This housing joins a robot's lower arm to its forearm and holds three motors. Datum: elbow axis; x forward, y left, z up, in mm.

- Reducer: pilot Ø202, flange Ø238 at y −154, twelve M10 on Ø221.
- Elbow motor, coaxial, from the left: flange at y −100, pilot Ø110, four M8 on Ø145. Its Ø35 input gear takes a 35 × 50 × 7 seal.
- Two motors with the same face, from behind: x 215, y ±69.3, z 250. Each brings a Ø74 pinion.
- Forearm: face at x 290. About its shafts (z 210), eight M8 at (±28, −54), (±104, −27), (±136, 40), (±69, 107); pins at (±132, 92). Ø94 gears; a Ø28 bearing at x 232 to 240.
- Equipment: four M8 at x 233/272, y 30/100, z 346.
- Working range from 35° raised to 160° folded, counted from the stretched arm. Stops just beyond, against the lower arm: its front, 120 ahead of its centre line, and a horn behind the elbow, whose top is level with the elbow axis when the arm is upright.
- Homing, with the forearm square to the arm: a Ø6 pin at x 100, z −90, into the lower arm.
- Shipping bracket: three M10 at y −46, (x, z) = (122, −58), (138, −14), (160, 22).
- Peak torque 4,000 N m; wrist 1,046 away. Light, greased, 300 a year.

The housing is carried by the elbow and shoulder drives, so weight counts: A356, sand-cast and heat-treated to T6. Cores form the gear case and hollow neck in one piece, which a welded box would need many plates for.

The reducer ring lies to the right and the gear case sits above and ahead of it on the middle plane, so the neck is bent and twisted. It is a box section, with a haunch that spreads under the case. Peak torque means 4,000/1.046 = 3.8 kN at the wrist. I estimate 90 MPa in the housing against a yield of 165, still to be tested.

One wedge carries both stop pads, each set 2° beyond the working range.

The reducer pilot is fine-bored. The way for the input gear is bored in the same set-up, and the motor's pilot is placed from it, so motor and reducer share one axis. The elbow motor's threads stop short of the grease room. Threaded ports fill and vent both grease rooms.

CAD program (build123d, mm):

```python
"""Elbow housing."""

import math
from collections import namedtuple
from functools import cache
from build123d import *

WAYS = {"+X": (1, 0, 0), "-X": (-1, 0, 0), "+Y": (0, 1, 0), "-Y": (0, -1, 0), "+Z": (0, 0, 1), "-Z": (0, 0, -1)}
Holes = namedtuple("Holes", "way level spots d depth tap seat rise ream", defaults=(0, 0, 0, False))
Seat = namedtuple("Seat", "way centre d mouth floor lead", defaults=(0,))
Motor = namedtuple("Motor", "side flange corner pilot circle bolt shaft reach shoulder tap frame brake back cap socket")
COARSE = {3: 0.5, 4: 0.7, 5: 0.8, 6: 1, 8: 1.25, 10: 1.5, 12: 1.75, 16: 2, 20: 2.5}


def ring(circle, count, start=0, centre=(0, 0)):
    return [polar(circle / 2, start + 360 * k / count, centre) for k in range(count)]


def polar(radius, angle, centre=(0, 0)):
    return centre[0] + radius * math.cos(math.radians(angle)), centre[1] + radius * math.sin(math.radians(angle))


def both(*spots):
    """The spots and their mirror images in the first coordinate."""
    return [(side * u, v) for u, v in spots for side in (1, -1)]


def oblong(u0, u1, v0, v1, radius=0):
    return [(u0, v0, radius), (u1, v0, radius), (u1, v1, radius), (u0, v1, radius)]


def tapped(way, level, spots, d, depth, through=0, pitch=0):
    """Tapped holes: drilled three pitches deeper than the thread, or to the depth given as through, blind or not."""
    pitch = pitch or COARSE[d]
    return Holes(way, level, spots, round(d - pitch, 1), through or depth + 3 * pitch, (d, pitch, depth))


def zero_hole(way, level, spot, depth=9):
    """One of the two reamed holes, on either side of a joint, that a pin gauge enters only at the axis's home position"""
    return Holes(way, level, [spot], 6, depth, ream=True)


FOREARM_RISE = 210
LIMITS = {"swing": (-180, 180), "shoulder": (-90, 135), "elbow": (-35, 160), "pitch": (-125, 125), "roll": (-360, 360)}
OVERRUN, PAD_D, PAD_T = 2, 60, 20  # the stops stand so many degrees beyond the limits; at peak torque a pad bears about 10 MPa
DRAFT = 2
STOCK = 3  # on the machined faces of castings
TIGHT = 0.02
CENTRE = (0, 0)
ELBOW_MOTOR = Motor(side=130, flange=12, corner=165, pilot=110, circle=145, bolt=8, shaft=22, reach=45, shoulder=7, tap=6, frame=120, brake=156, back=184, cap=68, socket=23)
WRIST_MOTOR = ELBOW_MOTOR._replace(frame=96, brake=132, back=160)
PORT = dict(d=10, pitch=1)  # grease ports, M10 x 1
HORN_REACH = 162  # behind the elbow, a horn on the lower arm's hub meets the pad that ends the forearm's way up
ELBOW_R, ELBOW_NEAR, ELBOW_PARTING, ELBOW_MOTOR_FACE = 125, -42, -84, -100
ELBOW_PILOT = 202
ELBOW_STACK = (124, 154, 178, 220, 228)
ELBOW_CASE_SCREWS = Holes("+Z", ELBOW_STACK[2], ring(221, 12, 15), 11, ELBOW_STACK[2] - ELBOW_STACK[1])
CASE_REAR = 215
CASE_FLOOR = 240
CASE_FRONT = 290
ELBOW_WEB = [(20, -117, 20), (112, -104, 16), (204, 54, 60), (286, 144, 10), (286, 200, 6), (212.5, 200), (212.5, 170, 10), (-10, 118, 20)]
ELBOW_BLOCK = [(0, 110, 4), (104, 44, 6), (138, 106, 6), (222, 80, 10), (284, 148, 10), (284, 204, 6), (213, 204), (211, 168, 10)]
ELBOW_HAUNCH = {-52: [(92, 72, 10), (176, 24, 30), (283, 146, 10), (283, 204, 6), (214, 204), (213, 167, 10), (72, 134, 10)],
                20: [(160, 118, 10), (218, 96, 30), (282, 150, 10), (282, 204, 6), (214, 204), (213, 164, 10), (152, 143, 10)],
                66: [(208, 148, 3), (232, 138, 30), (281, 164, 8), (281, 204, 6), (217, 204), (216, 163, 3), (204, 159, 3)],
                128: [(226, 184, 2), (240, 183, 30), (281, 184, 6), (281, 204, 6), (226, 204), (225, 194, 2), (219, 191, 2)]}
NECK_ROOM = {**dict.fromkeys((-124, -68), [(156, 116, 5), (214, 100, 10), (252, 136, 4), (152, 134, 5)]), -54: [(122, 82, 10), (182, 62, 16), (250, 134, 4), (104, 116, 10)],
             16: [(190, 120, 4), (216, 112, 8), (238, 134, 3), (188, 132, 4)]}
NECK_TONGUE = [(100, 76, 6), (114, 108, 10), (166, 118), (166, 132), (64, 112, 4)]  # the room reaches on toward the ring
NECK_CORE_HOLES = [Seat("-Y", (238, 130), 28, -165, -100), Seat("+X", (-56, 116), 26, CASE_FRONT, 210)]
CASE_OUTLINE = [(0, -69, 300), (45, -68, 40), (151, -22, 26), (151, 121, 28), (0, 124, 300), (-151, 121, 28), (-151, -22, 26), (-45, -68, 40)]  # about the shafts
CASE_SPOTS = both((28, -54), (104, -27), (136, 40), (69, 107))
WRIST_MOTORS = both(polar(80, 30))  # pitch motor on the left, roll motor on the right
FOREARM_SCREWS = Holes("-X", CASE_REAR + 14, [(y, z + FOREARM_RISE) for y, z in CASE_SPOTS], 9, CASE_FRONT - CASE_REAR - 14, seat=17, rise=115)
CARRIER_Z = 346  # equipment pad
CARRIER_TAPS = tapped("+Z", CARRIER_Z, [(x, y) for x in (233, 272) for y in (30, 100)], 8, 14)
FOREARM_FLANGE = 31


def on(way, level, spot=CENTRE):
    """The plane of a face that looks that way, with its origin at the spot."""
    at = list(spot)
    at.insert("XYZ".index(way[1]), level)
    return Plane(tuple(at), x_dir=(0, 1, 0) if way[1] == "X" else (1, 0, 0), z_dir=WAYS[way])


def at(way, level, spot=CENTRE):
    return on(way, level, spot).location


def places(holes, lift=0):
    return [at(holes.way, holes.level, spot) * Pos(0, 0, lift) for spot in holes.spots]


def half(points, plane=Plane.XY):
    """Sketch of a half section (radius, z) beside the plane's normal."""
    return Face(Wire.make_polygon([plane.from_local_coords((r, 0, z)) for r, z in points]))


def outline(points, plane=Plane.XY):
    """Sketch of a polygon whose corners (u, v, radius) may be rounded."""
    flat, bends = [Vector(p[0], p[1]) for p in points], []
    for a, p, b, given in zip(flat[-1:] + flat, flat, flat[1:] + flat[:1], points):
        u, v, r = (a - p).normalized(), (b - p).normalized(), given[2] if len(given) > 2 else 0
        angle = math.radians(u.get_angle(v)) / 2
        bends.append([p + u * (r / math.tan(angle)), p + (u + v).normalized() * (r / math.sin(angle) - r), p + v * (r / math.tan(angle))] if r else [p])
    edges = []
    for bend, following in zip(bends, bends[1:] + bends[:1]):
        edges += [Edge.make_three_point_arc(*bend)] if len(bend) > 1 else []
        edges.append(Edge.make_line(bend[-1], following[0]))
    return plane * Face(Wire(edges))


def spin(points, plane=Plane.XY, mode=Mode.ADD):
    """Revolves a half section, whose corners may be rounded, about the plane's normal."""
    sketch = outline(points, Plane(plane.origin, x_dir=plane.x_dir, z_dir=-plane.y_dir))
    revolve(sketch, Axis(plane.origin, plane.z_dir), mode=mode)


def bore(*seats):
    """Machined faces, recesses and bores, with the lead-in chamfer at the mouth."""
    for seat in seats:
        r, depth = seat.d / 2, abs(seat.mouth - seat.floor)
        mouth = [(r, -seat.lead), (r + seat.lead, 0)] if seat.lead else [(r, 0)]
        spin([(0, -depth), (r, -depth), *mouth, (0, 0)], on(seat.way, seat.mouth, seat.centre), Mode.SUBTRACT)


def drill(*patterns, frame=Location()):
    """Patterns of plain, counterbored, reamed or tapped holes."""
    for holes in patterns:
        r = holes.d / 2
        wall = [(r, -holes.depth), (r, 0)]
        if holes.tap:
            d, _, length = holes.tap
            wall = [(r, -holes.depth), (r, -length)] * (length < holes.depth) + [(d / 2, -length), (d / 2, 0)]
        if holes.seat:
            wall += [(holes.seat / 2, 0), (holes.seat / 2, holes.rise)]
        cutter = Solid.revolve(half([(0, -holes.depth), *wall, (0, holes.rise)]), 360, Axis.Z)
        add([frame * place * cutter for place in places(holes)], mode=Mode.SUBTRACT)


def inset(points, by):
    """An anticlockwise outline drawn in all round."""
    flat, out = [Vector(p[0], p[1]) for p in points], []
    for a, p, b, given in zip(flat[-1:] + flat, flat, flat[1:] + flat[:1], points):
        m, n = (Vector(0, 0, 1).cross(side).normalized() for side in (p - a, b - p))
        q = p + (m + n) * (by / (1 + m.dot(n)))
        out.append((q.X, q.Y, *(max(r - by, 2) for r in given[2:] if r)))
    return out


def drafted(points, parting, end, taper=DRAFT):
    """A side outline (x, z) drawn out with draft from y = parting to y = end."""
    far = inset(points, abs(end - parting) * math.tan(math.radians(taper)))
    loft([outline(points, on("-Y", parting)), outline(far, on("-Y", end))], ruled=True)


def stop_face(pivot, angle, side, reach, half_width, y=-160):
    """Seat of a pad that meets the lower arm's front (side 1) or back (-1), so far from the pivot, when the arm stands at that angle.

    The horn's face is square to the arm, so for its pad the angle given is the arm's plus 90."""
    return Pos(pivot[0], 0, pivot[1]) * Rot(0, angle, 0) * at("-X" if side > 0 else "+X", side * (half_width + PAD_T), (y, reach))


def beside_pad(face, side, out):
    """A rounded corner of a side outline: at one edge of a pad's seat, and so far out from it."""
    p = (face * Pos(0, side * PAD_EDGE, out)).position
    return p.X, p.Z, 5


PAD_TAP = tapped("+Z", 0, [CENTRE], 8, 13, 22)._replace(seat=PAD_D + 2, rise=6)
ELBOW_ZERO = zero_hole("+Y", ELBOW_NEAR - 4, (100, -90), ELBOW_NEAR - 4 - ELBOW_PARTING)  # home is with the forearm square to the arm
SHAFTS = (0, FOREARM_RISE)
MOTOR_SPOTS = [(y, z + FOREARM_RISE) for y, z in WRIST_MOTORS]
ELBOW_RIGHT = [Seat("-Y", CENTRE, 2 * ELBOW_R + 2, -ELBOW_STACK[1] - 8, -ELBOW_STACK[1]), Seat("-Y", CENTRE, ELBOW_PILOT, -ELBOW_STACK[1], -122, 1), Seat("-Y", CENTRE, 50, -122, -115, 0.5),
               Seat("-Y", CENTRE, 42, -115, ELBOW_MOTOR_FACE + STOCK + 1, 0.5)]
ELBOW_LEFT = [Seat("+Y", CENTRE, 170, ELBOW_MOTOR_FACE + 6, ELBOW_MOTOR_FACE), Seat("+Y", CENTRE, ELBOW_MOTOR.pilot, ELBOW_MOTOR_FACE, ELBOW_MOTOR_FACE - 5, 1)]
ELBOW_REAR = [Seat("-X", spot, WRIST_MOTOR.pilot, CASE_REAR, CASE_REAR + 5, 1) for spot in MOTOR_SPOTS]
ELBOW_FRONT = [Seat("+X", SHAFTS, 28, CASE_FLOOR, 231.5, 0.5), Seat("+X", SHAFTS, 21, 231.5, 223)]
ELBOW_CASE_TAPS = tapped("-Y", -ELBOW_STACK[1], ELBOW_CASE_SCREWS.spots, 10, 24)
ELBOW_MOTOR_TAPS = tapped("+Y", ELBOW_MOTOR_FACE, ring(ELBOW_MOTOR.circle, 4, 45), 8, 15, 17)  # they stop short of the grease room
WRIST_MOTOR_TAPS = tapped("-X", CASE_REAR, [p for spot in MOTOR_SPOTS for p in ring(WRIST_MOTOR.circle, 4, 45, spot)], 8, 16)
ELBOW_PORTS = tapped("+Y", ELBOW_MOTOR_FACE, [(0, 76), (0, -76)], depth=22, through=22, **PORT)
CASE_PORTS = [tapped(way, level, [spot], depth=12, through=wall, **PORT)._replace(seat=18, rise=4)
              for way, level, spot, wall in (("-X", CASE_REAR, (0, 186), 26), ("-Y", -149, (265, 272), 42))]
ELBOW_WEB_TAPS = tapped("+Y", ELBOW_NEAR - 4, [(122, -58), (138, -14), (160, 22)], 10, 38, 38)  # for the shipping bracket
ELBOW_STOPS = [stop_face(CENTRE, 90 - LIMITS["elbow"][1] - OVERRUN, 1, -138, 120), stop_face(CENTRE, 180 - LIMITS["elbow"][0] + OVERRUN, -1, -HORN_REACH, 0, -180)]
PAD_EDGE, PAD_SUNK = PAD_D / 2 + 6, 4
ELBOW_LUG = [beside_pad(ELBOW_STOPS[k], side, out) for k, side, out in ((0, -1, PAD_SUNK), (0, 1, PAD_SUNK), (0, 1, -44), (1, -1, PAD_SUNK), (1, 1, PAD_SUNK))]
CASE_DOWELS = Holes("-X", CASE_FRONT, both((132, 92)), 8 - TIGHT, FOREARM_FLANGE, ream=True)
ELBOW_DOWELS = CASE_DOWELS._replace(way="+X", d=8, depth=14, spots=[(y, z + FOREARM_RISE) for y, z in CASE_DOWELS.spots])
MOTOR_PLATE = oblong(-160, 160, FOREARM_RISE - 30, 360)


@cache
def elbow_skin():
    with BuildPart() as skin:
        extrude(outline(CASE_OUTLINE, on("+X", CASE_REAR - STOCK, SHAFTS)), CASE_FRONT - CASE_REAR + 2 * STOCK)
        extrude(outline(oblong(CASE_REAR + 3, CASE_FRONT - 3, 12, 118, 10), Plane.XY.offset(325)), CARRIER_Z + STOCK - 325, taper=DRAFT)
        eye = [(-148, 90), (-20, 90), (-44, 196, 34), (-148, 196, 34)]  # lifting eye
        extrude(outline(eye, on("+X", CASE_REAR + 20, SHAFTS)), CASE_FRONT - CASE_REAR - 20 + STOCK)
        fillet(skin.edges().filter_by_position(Axis.X, CASE_REAR + 19, CASE_REAR + 21).filter_by_position(Axis.Z, 334, 420), 6)
        spin([(0, -ELBOW_STACK[1] - STOCK), (ELBOW_R - 3, -ELBOW_STACK[1] - STOCK), (ELBOW_R, ELBOW_PARTING), (ELBOW_R - 2, ELBOW_NEAR, 14), (0, ELBOW_NEAR)], on("+Y", 0))
        with BuildPart(mode=Mode.PRIVATE) as web:
            drafted(ELBOW_WEB, ELBOW_PARTING, ELBOW_NEAR - 4)
            fillet(web.edges().group_by(Axis.Y)[-1], 4)
        add(web.part)
        loft([outline(points, on("-Y", y)) for y, points in ELBOW_HAUNCH.items()], ruled=True)
        drafted(ELBOW_BLOCK, ELBOW_PARTING, -146)
        drafted(ELBOW_LUG, ELBOW_PARTING, -216, taper=1.1)
    return skin.part


@cache
def elbow_rooms():
    with BuildPart() as rooms:
        spin([(0, ELBOW_MOTOR_FACE + STOCK), (89, ELBOW_MOTOR_FACE + STOCK, 3), (92, -30), (0, -30)], on("+Y", 0))
        spin([(0, -170), (98.5, -170), (97, -122 - STOCK), (0, -122 - STOCK)], on("+Y", 0))
        loft([outline(points, on("-Y", y)) for y, points in NECK_ROOM.items()], ruled=True)
        extrude(outline(NECK_TONGUE, on("-Y", -52)), 60)
        for hole in NECK_CORE_HOLES:
            spin(oblong(0, hole.d / 2, 0, abs(hole.mouth - hole.floor)), on(hole.way, hole.floor, hole.centre))
    return rooms.part


@cache
def gear_room():
    with BuildPart() as room:
        with BuildSketch(on("+X", CASE_FLOOR, SHAFTS)):
            Circle(52)
            with Locations(*WRIST_MOTORS):
                Circle(48)
            with Locations((0, 54)):
                Rectangle(140, 64)
        extrude(amount=90)
        with BuildSketch(on("+X", CASE_REAR - 30)):
            with Locations(*MOTOR_SPOTS):
                Circle(41)
        extrude(amount=60)
        spin(oblong(0, 24, CASE_REAR - 30, CASE_FLOOR + 90), on("+X", 0, (-92, FOREARM_RISE + 152)))
    return room.part


with BuildPart() as housing:
    add(elbow_skin())
    add([elbow_rooms(), gear_room()], mode=Mode.SUBTRACT)
    split(bisect_by=on("-X", CASE_FRONT))
    extrude(outline(MOTOR_PLATE, on("+X", CASE_REAR - 2 * STOCK)), 2 * STOCK, mode=Mode.SUBTRACT)
    extrude(outline(oblong(CASE_REAR, CASE_FRONT, 0, 130), Plane.XY.offset(CARRIER_Z)), 2 * STOCK, mode=Mode.SUBTRACT)
    bore(*ELBOW_RIGHT, *ELBOW_LEFT, *ELBOW_REAR, *ELBOW_FRONT)
    drill(ELBOW_CASE_TAPS, ELBOW_MOTOR_TAPS, WRIST_MOTOR_TAPS, ELBOW_PORTS, *CASE_PORTS, ELBOW_WEB_TAPS, FOREARM_SCREWS, CARRIER_TAPS, ELBOW_DOWELS, ELBOW_ZERO)
    for face in ELBOW_STOPS:
        drill(PAD_TAP, frame=face)

result = housing.part
```
